- Carries the rotor and propeller of a drone motor. Heights are from the motor's mounting face.
- Runs in two ball bearings of 4 mm bore, with inner rings of 5.6 mm outside diameter, from 1.5 to 5.5 mm and from 10.6 to 14.6 mm. The rotor must slide out of them for service.
- Rotor bell: 5 mm bore, from 17 to 21 mm, fixed to the shaft for good.
- Propeller: 5 mm reamed bore, from 21 to 28 mm; the shaft centres it.
- An M5 × 0.8 nut, 7 mm high, clamps the propeller against the bell with 1 kN.
- The propeller pulls upwards with 21 N, to be passed to the lower bearing's inner ring.
- 21,000 rpm, 0.33 N m at peak, outdoors.
- 8,000 a year.

The shaft needs hard, true seats that don't rust, so it is turned from 420 stainless, hardened and tempered. Journal, bell seat and propeller stem are ground in one holding, which keeps all three in line.

The journal is 3.99 mm, a slip fit in the bearings. An M2 thread in its lower end takes a screw and washer, which pass the thrust to the lower inner ring. The shaft end stands 0.15 mm below the bearing, so the washer leaves that much end play.

The bell seat is 0.025 mm over its 5 mm bore, a press fit. Under it a 7 mm collar takes the nut's 1 kN, so the clamp load never reaches the bearings. A 5.4 mm step rests on the upper inner ring only.

The 4.99 mm stem centres the propeller up to 25.5 mm. Full thread starts at 26.7 mm, below the nut, and the shaft ends at 36 mm, 1 mm past it. A 2 mm bore runs 10 mm down from the top.

The model, in build123d:

```python
"""Motor shaft."""

from build123d import *

M2 = 2
M2_CORE = 1.6
TAP_ROOM = 1.5
MOTOR_H = 21
SHAFT_TOP = 36
LOWER_BEARING_Z, BOSS_TOP = 1.5, 14.6
WEB_Z = 17
SHAFT_D, SHAFT_PRESS, SHAFT_STEP_D, COLLAR_D = 5, 0.025, 5.4, 7
JOURNAL_D, STEM_D = 3.99, 4.99  # the rotor slides out of its bearings; the ground stem passes through the bell and centres the propeller
THREAD_D = 4.976  # the largest major diameter of M5-6g; its tolerance lies under this
COLLAR_Z = 15
STEM_TOP = 25.5
END_PLAY = 0.15
SHAFT_BORE, SHAFT_BORE_L, END_THREAD = 2, 10, 7
EDGE = 0.3  # lead-in chamfers


def turned(profile):
    """A solid of revolution about z from its (radius, z) corners."""
    with BuildPart() as part:
        with BuildSketch(Plane.XZ):
            Polygon(*profile, align=None)
        revolve(axis=Axis.Z)
    return part.part


def shaft_profile():
    """The outside, from the lower end up: journal, step for the inner ring, collar, press seat, propeller seat, M5 thread."""
    end, journal, seat, stem = LOWER_BEARING_Z - END_PLAY, JOURNAL_D / 2, (SHAFT_D + SHAFT_PRESS) / 2, STEM_D / 2
    return [(journal - EDGE, end), (journal, end + EDGE), (journal, BOSS_TOP), (SHAFT_STEP_D / 2, BOSS_TOP), (SHAFT_STEP_D / 2, COLLAR_Z),
            (COLLAR_D / 2, COLLAR_Z), (COLLAR_D / 2, WEB_Z), (seat, WEB_Z), (seat, MOTOR_H - EDGE), (stem, MOTOR_H),
            (stem, STEM_TOP - EDGE), (THREAD_D / 2, STEM_TOP), (THREAD_D / 2, SHAFT_TOP - 0.5), (THREAD_D / 2 - 0.5, SHAFT_TOP)]


end = LOWER_BEARING_Z - END_PLAY
with BuildPart() as shaft:
    add(turned([(0, end), *shaft_profile(), (0, SHAFT_TOP)]))
    with Locations((0, 0, SHAFT_TOP)):
        Hole(SHAFT_BORE / 2, SHAFT_BORE_L)
    with Locations(-Plane.XY.offset(end)):
        Hole(M2 / 2, END_THREAD)
        Hole(M2_CORE / 2, END_THREAD + TAP_ROOM)

result = shaft.part
```
